- Holds one bearing of a hand reel and lets a removable pin lock the shaft. 20 a year.
- Datum: the outer face of the frame's end plate, z = 0, on the shaft's axis; z runs outward.
- Plate: mild steel, 4 mm thick, with a 34.3 mm hole.
- Shaft: 20 mm, turning by hand.
- Plastic bush: 26.1 mm body, from z = −4 to 7 mm, pushed in from inside. Its 32 mm flange bears at z = −4 mm.
- Locking pin: 8 mm, with 40 mm between its shoulder and its locking balls. It crosses the shaft's axis at z = 15 mm.
- A thrust washer, 37 mm across, runs against the outer end at z = 30 mm.
- Load: 30 N m through the pin.
- Outdoors, salt spray.

The pin's grip settles the outside diameter: at 40 mm, its shoulder rests on one side and its balls lock on the other.

The boss is turned from mild steel, so that it welds to the plate. A 34 mm spigot, 4 mm long, centres it in the plate's hole and ends flush inside, where the bush's flange bears.

The bush presses into a 26 mm seat, 12 mm deep, which leaves 1 mm beyond its end. Spigot side and seat are cut in one chucking. Past the seat the bore narrows to 21 mm, clear of the shaft, and leaves walls of 9.5 mm for the pin.

The 8.2 mm cross hole starts 2.9 mm beyond the seat. At 30 N m each wall takes about 30 / 0.0305 = 980 N, or 13 MPa of bearing pressure.

The outer end keeps a flat 38 mm across for the thrust washer. The boss is powder coated with the frame before the bush goes in, with the seat and the cross hole plugged: 0.08 mm of powder a side would take 0.16 mm of the pin's 0.2 mm play and raise the bush's grip from 0.1 to 0.26 mm. The bare seat and cross hole are greased against the salt, the seat before the bush is pressed in.

CAD program (CadQuery, mm):

```python
"""Stop boss."""

import cadquery as cq

EDGE = 1  # broken edges
PLATE_T = 4
BOSS_D, BOSS_L, BOSS_SPIGOT, BOSS_PASSAGE = 40, 30, 34, 21
BUSH_D = 26
BUSH_L = 11
STOP_X = 15
STOP_HOLE = 8.2


def turned(*points):
    """A body of revolution about z from its half section, as (radius, z)."""
    return cq.Workplane("XZ").polyline(points).close().revolve(360, (0, 0), (0, 1))


def boss_body():
    """z = 0 bears on the plate."""
    seat = BUSH_L - PLATE_T + EDGE
    return turned(
        (BUSH_D / 2 + EDGE / 2, -PLATE_T),
        (BOSS_SPIGOT / 2, -PLATE_T),
        (BOSS_SPIGOT / 2, 0),
        (BOSS_D / 2, 0),
        (BOSS_D / 2, BOSS_L - EDGE),
        (BOSS_D / 2 - EDGE, BOSS_L),
        (BOSS_PASSAGE / 2, BOSS_L),
        (BOSS_PASSAGE / 2, seat),
        (BUSH_D / 2, seat),
        (BUSH_D / 2, EDGE / 2 - PLATE_T),
    )


stop_hole = (
    cq.Workplane("XZ", origin=(0, BOSS_D / 2, STOP_X))
    .circle(STOP_HOLE / 2)
    .extrude(BOSS_D)
)

result = boss_body().cut(stop_hole)
```
